The wall to design closes the right of a 45 kg tray cabinet that hangs on the front of a placing machine. Datum: the cabinet's front (y) and sole (z), with x inward from the wall's outer face. A folded sheet forms sole, lower front, up to z 274, and lower back, up to z 187, with an outside radius of 40 at the front bend and 6 at the back one; the wall is welded to its end. The cabinet is 411 deep, and its roof, at z 630, laps the wall outside with an M4 screw at y 205, z 606. A door 20 deep fills the front from z 275 to 589, hinged on the far side. Its magnetic catch, thread M12 x 1 with a lock nut, sits at x 17, z 432. Two recessed grips, 92 by 70, are glued in at y 132, z 445 and y 70, z 100. The cabinet can also be lifted by slings on its two side walls. Yearly quantity: 300.

Flat sheet does nearly all of this, so the wall is laser-cut from 2 mm DC01, which welds cleanly to the wrap. Its lower front corner follows the 40 radius. Above z 274 the front edge steps back by 20 to make room for the door.

There I fold the edge inward by 28, as a jamb behind the door. It stiffens the free edge and carries the catch, with 5 mm of metal left beyond its hole. The M12 x 1 thread finds only two turns in 2 mm, so the lock nut has to hold it; that is a weak point.

Two 8 mm holes near the top, at y 98 and 393, take the slings. If only two of the cabinet's four carry it, each sees 220 N, or 14 MPa on the hole's edge. The two grip openings have one corner cut off, like the grips.

The part in OpenSCAD (millimetres):

```openscad
// Small unit right side: the tray cabinet's right wall.
// x = 0 is its inner face, and x runs outward; the cabinet's front is at y = -495 and its sole at z = 568.

$fn = 96;
eps = 0.01;

SHEET = 2;
TOWER_DOOR_T = 20;
SMALL_Y = [-495, -84];
SMALL_Z = [568, 1198];
SMALL_DOOR_Z = [843, 1157];

SMALL_PULLS = [[-363, 1013], [-425, 668]];
SMALL_ROOF_BOLT = [-290, SMALL_Z[1] - 24];
JAMB_W = 28;
CATCH_INSET = 17;
CATCH_THREAD = 12;

function xy(c) = [c[0], c[1]];
function unit(v) = v / norm(v);

// The points of the arc that rounds corner p between its neighbours a and b
function rounded(a, p, b, r) =
    let (
        u = unit(a - p),
        v = unit(b - p),
        half = acos(u * v) / 2,
        centre = p + unit(u + v) * r / sin(half),
        from = p + u * r / tan(half) - centre,
        start = atan2(from[1], from[0]),
        sweep = (180 - 2 * half) * sign(cross(p - a, b - p)),
        steps = ceil($fn * abs(sweep) / 360)
    )
    [for (i = [0 : steps]) centre + r * [cos(start + sweep * i / steps), sin(start + sweep * i / steps)]];

// A closed outline through [u, v] or [u, v, corner radius]
module outline(corners) {
    n = len(corners);
    polygon([
        for (i = [0 : n - 1])
            let (c = corners[i])
            each len(c) > 2
                ? rounded(xy(corners[(i + n - 1) % n]), xy(c), xy(corners[(i + 1) % n]), c[2])
                : [c]
    ]);
}

// Extrudes a (y, z) profile along x
module prism_x(length) {
    rotate([90, 0, 90]) linear_extrude(length) children();
}

// Folds the front edge of a right side in behind a door, for its catch
module jamb(x, y, zs) {
    low = zs[0] + 7;
    top = zs[1] - 3;
    difference() {
        union() {
            difference() {
                children();
                translate([x - SHEET - eps, y - eps, low - SHEET])
                    cube([SHEET + 2 * eps, 6 + eps, top - low + 2 * SHEET]);
            }
            translate([0, 0, low])
                linear_extrude(top - low)
                    outline([
                        [x - JAMB_W, y],
                        [x, y, 2 * SHEET],
                        [x, y + 6 + eps],
                        [x - SHEET, y + 6 + eps],
                        [x - SHEET, y + SHEET, SHEET],
                        [x - JAMB_W, y + SHEET]
                    ]);
        }
        translate([x - CATCH_INSET, y - eps, (zs[0] + zs[1]) / 2])
            rotate([-90, 0, 0])
                cylinder(d = CATCH_THREAD, h = SHEET + 2 * eps);
    }
}

module grip_outline(y, z) {
    w = 46;
    h = 35;
    outline([
        [y - w, z + h, 3],
        [y - w, z - 8, 6],
        [y - 22, z - h, 6],
        [y + w, z - h, 6],
        [y + w, z + h, 3]
    ]);
}

module small_unit_side(pulls, rebate) {
    front = SMALL_Y[0];
    back = SMALL_Y[1];
    low = SMALL_Z[0];
    top = SMALL_Z[1];
    prism_x(SHEET)
        difference() {
            outline([
                [front, low, 40],
                [back, low, 6],
                [back, top - 4],
                [front + rebate, top - 4],
                [front + rebate, SMALL_DOOR_Z[0] - 1],
                [front, SMALL_DOOR_Z[0] - 1]
            ]);
            translate(SMALL_ROOF_BOLT) circle(d = 4);
            for (at = [[-397, 1120], [-102, 1120], [-397, 757]])
                translate(at) circle(d = 8);
            for (at = pulls)
                grip_outline(at[0], at[1]);
        }
}

jamb(SHEET, SMALL_Y[0] + TOWER_DOOR_T, SMALL_DOOR_Z)
    small_unit_side(SMALL_PULLS, TOWER_DOOR_T);
```
